Design the piece that closes the leg drive of a toy spider from above and carries its radio board. Coordinates: z from the floor, x from the middle, y toward the tail.

- Leg pins: 2.5 mm, along y at x = ±12, z = 19.5, in upward-open slots of ribs at y = -14.25, -5.75, 2.75 and 11.25. A shaken leg may lift a pin with 10 N.
- Camshaft: 3.4 mm, at x = 0, z = 28.7. A post at y = -14.25 carries it from below. Its lobes sweep a radius of up to 7.25 mm.
- Slide switch: top at z = 11.6, centred on y = 15.7, 8.6 mm long in x.
- Screw bosses: (±17.1, -5.75), top at z = 27.
- Gearbox feet: top at z = 25.2, screws at (±8.6, 20).
- Board: underside at z = 34.4, screw at (-11.8, -2), 2.2 mm hole at (12.6, 10).
- Eye leads: two of 0.6 mm, side by side, cross y = -14.25 at x = 6.8, z = 33.9.
- Screws: 2.3 mm.
- 100,000 a year.

The leg pins, the camshaft and the switch need holding from above, and one ABS moulding does it with four screws. Two enter the side bosses. The other two are the gearbox's own foot screws, which pass through cups on this piece.

The base is a frame 1.4 mm thick at z = 27. Its opening is 18 mm wide, so lobes of 7.25 mm radius turn with 1.75 mm to spare each side. Fingers reach down over every rib and stop 0.03 mm above the leg pins. At 10 N, a finger of about 4 x 1.5 mm sees under 2 MPa. The frame sees far more: with all 10 N on a front finger, 5.8 mm ahead of the side screw's tab, its 5.5 x 1.4 mm side bends at 32 MPa. ABS yields at about 40 MPa, so it holds, but with little to spare. Two longer fingers hold the switch in the same way.

The front wall carries an arch for a 3.6 mm bore, which closes the camshaft's bearing. A notch in its top, 1.3 mm wide, lets the two eye leads through. The rear wall only lets the shaft through, with about 0.5 mm to spare.

A post with a pilot hole and a post with a 2 mm peg bring the board to z = 34.4. Fingers and arches all draw downward, so the mould needs no slides for them.

CAD program (CadQuery, mm):

```python
"""Leg retainer. Holds down the leg pins, the camshaft and the switch, and carries the receiver"""

import math
import cadquery as cq

RIB = 1.4
RIB_DRAFT = 0.5
PLAY = 0.2
HANG = 0.08  # a leg's or the camshaft's bearing is always loaded one way, and set off by this, so that its shaft runs where it is drawn
SIDES = (1, -1)
PILOT_D = 1.8
CLEAR_D = 2.6
BOSS_D = 4.8
WELL_D = 5
WELL_OUT_D = 7.4
KEEL_Z = 5.5
PIVOT_X, PIVOT_Z, LEG_PITCH = 12, 19.5, 8.5
LEG_Y = {k: -18.5 + (k - 1) * LEG_PITCH for k in (1, 2, 3, 4)}
RIB_T = 1.5
RIB_Y = [y + LEG_PITCH / 2 for y in LEG_Y.values()]
LEG_PIN_D = 2.5
CAM_Z = 28.7
SPINDLE_D = 3.4
RETAINER_Z, RETAINER_SCREW, WIRE_NOTCH = 27, (17.1, RIB_Y[1]), (6.8, 32.8)
DOOR_T = 1.4
CELL_D = 14.3
BAY_TOP = DOOR_T + CELL_D + 0.5 + RIB
CASE_Z = KEEL_Z + BAY_TOP + 0.1
FOOT_T = 2
CASE_FEET = [(8.6, 20), (-8.6, 20)]
SWITCH_SIZE = (8.6, 4.4, 4.7)
SWITCH_Y = 15.7
RETAINER_REAR = SWITCH_Y - 0.9
RX_Z = 34.4
RX_T = 1
RX_SCREW = (-11.8, -2)
RX_PEG = (12.6, 10)
RX_PEG_D = 2


def slope(angle):
    return math.tan(math.radians(angle))


def post(x, y, d, z0, z1, draft=RIB_DRAFT):
    """A boss, or the pin that cores a hole: d across at z0 and narrowing toward z1."""
    height, foot, up = abs(z1 - z0), cq.Vector(x, y, z0), cq.Vector(0, 0, 1 if z1 > z0 else -1)
    if not draft:
        return cq.Workplane(obj=cq.Solid.makeCylinder(d / 2, height, foot, up))
    return cq.Workplane(obj=cq.Solid.makeCone(d / 2, d / 2 - height * slope(draft), height, foot, up))


def pilot(x, y, z0, z1):
    """The hole that a tapping screw enters at z0."""
    return post(x, y, PILOT_D + 0.08, z0, z1)


def pad(x0, x1, y0, y1, z0, z1, draft=RIB_DRAFT):
    """A rib, or the blade that cores a slot: at its full size at z0 and narrowing toward z1."""
    foot = cq.Plane(((x0 + x1) / 2, (y0 + y1) / 2, z0), (1, 0, 0), (0, 0, z1 - z0))
    return cq.Workplane(foot).rect(abs(x1 - x0), abs(y1 - y0)).extrude(abs(z1 - z0), taper=draft)


def pin_slot(x, y0, y1, z, d):
    """A bearing along y that is open downward."""
    return cq.Workplane("XZ", origin=(x, y1, z - 3)).slot2D(6 + d, d, 90).extrude(y1 - y0)


top, inner, outer = RETAINER_Z + RIB, PIVOT_X - 2, PIVOT_X + 2.5
front, rear, switch_top = RIB_Y[0], RETAINER_REAR, KEEL_Z + RIB + SWITCH_SIZE[2]

retainer = (
    cq.Workplane("XY", origin=(0, (front + rear) / 2, RETAINER_Z))
    .rect(2 * outer, rear - front + RIB_T + 0.2)
    .extrude(RIB)
    .edges("|Z")
    .fillet(0.8)
    .cut(
        cq.Workplane("XY", origin=(0, (front + rear) / 2, RETAINER_Z))
        .rect(2 * inner - 2, rear - front - RIB_T - 0.2)
        .extrude(RIB)
    )
    .union(
        cq.Workplane("XY", origin=(0, 0, RETAINER_Z))
        .pushPoints([(s * (RETAINER_SCREW[0] - 2), RETAINER_SCREW[1]) for s in SIDES])
        .slot2D(4 + BOSS_D + 0.6, BOSS_D + 0.6)
        .extrude(RIB)
    )
    .union(pad(1 - inner, inner - 1, front - RIB_T / 2, front + RIB_T / 2, top, WIRE_NOTCH[1] + 1.6))
    .cut(pad(WIRE_NOTCH[0] - 0.65, WIRE_NOTCH[0] + 0.65, front - 1, front + 1, WIRE_NOTCH[1], WIRE_NOTCH[1] + 2, 0))
)

for x, y in CASE_FEET:  # cups under the screws of the gear case's front feet
    retainer = (
        retainer.union(post(x, y, WELL_OUT_D, top, CASE_Z + FOOT_T))
        .union(pad(x - 2.5, x + 2.5, rear, y - 2, top, RETAINER_Z))
        .union(pad(x - 0.7, x + 0.7, rear - 0.5, y - 2, top, CASE_Z + FOOT_T))
        .cut(post(x, y, WELL_D, CASE_Z + FOOT_T + RIB, top, -RIB_DRAFT))
        .cut(post(x, y, CLEAR_D, CASE_Z, top, 0))
    )

retainer = (
    retainer.union(pad(-inner, inner, rear - RIB_T / 2 - 0.8, rear + RIB_T / 2, top, RX_Z))
    .union(post(*RX_SCREW, BOSS_D, top, RX_Z))
    .union(post(*RX_PEG, RX_PEG_D + 1.4, top, RX_Z))
    .union(post(*RX_PEG, RX_PEG_D, RX_Z, RX_Z + RX_T + 0.5, 0))
)

for s in SIDES:
    for y in RIB_Y:
        retainer = retainer.union(
            pad(s * inner, s * (PIVOT_X + 2), y - RIB_T / 2, y + RIB_T / 2, RETAINER_Z, PIVOT_Z + LEG_PIN_D / 2 + 0.03)
        )
    retainer = retainer.union(
        pad(s * 2.9, s * 5.4, rear - RIB_T / 2, rear + RIB_T / 2, RETAINER_Z, switch_top + 0.03)
    ).cut(post(s * RETAINER_SCREW[0], RETAINER_SCREW[1], CLEAR_D, RETAINER_Z, top, 0))

# The camshaft's bearing and passage, the room for the post under it, and the receiver's pilot hole.
for y, d in ((front, SPINDLE_D + PLAY), (rear, SPINDLE_D + 1)):
    retainer = retainer.cut(pin_slot(0, y - 2, y + 2, CAM_Z - HANG, d))
retainer = retainer.cut(pad(-3.4, 3.4, front - 2, front + 2, RETAINER_Z - 1, CAM_Z, 0)).cut(
    pilot(*RX_SCREW, RX_Z, RETAINER_Z - 1)
)

result = retainer
```
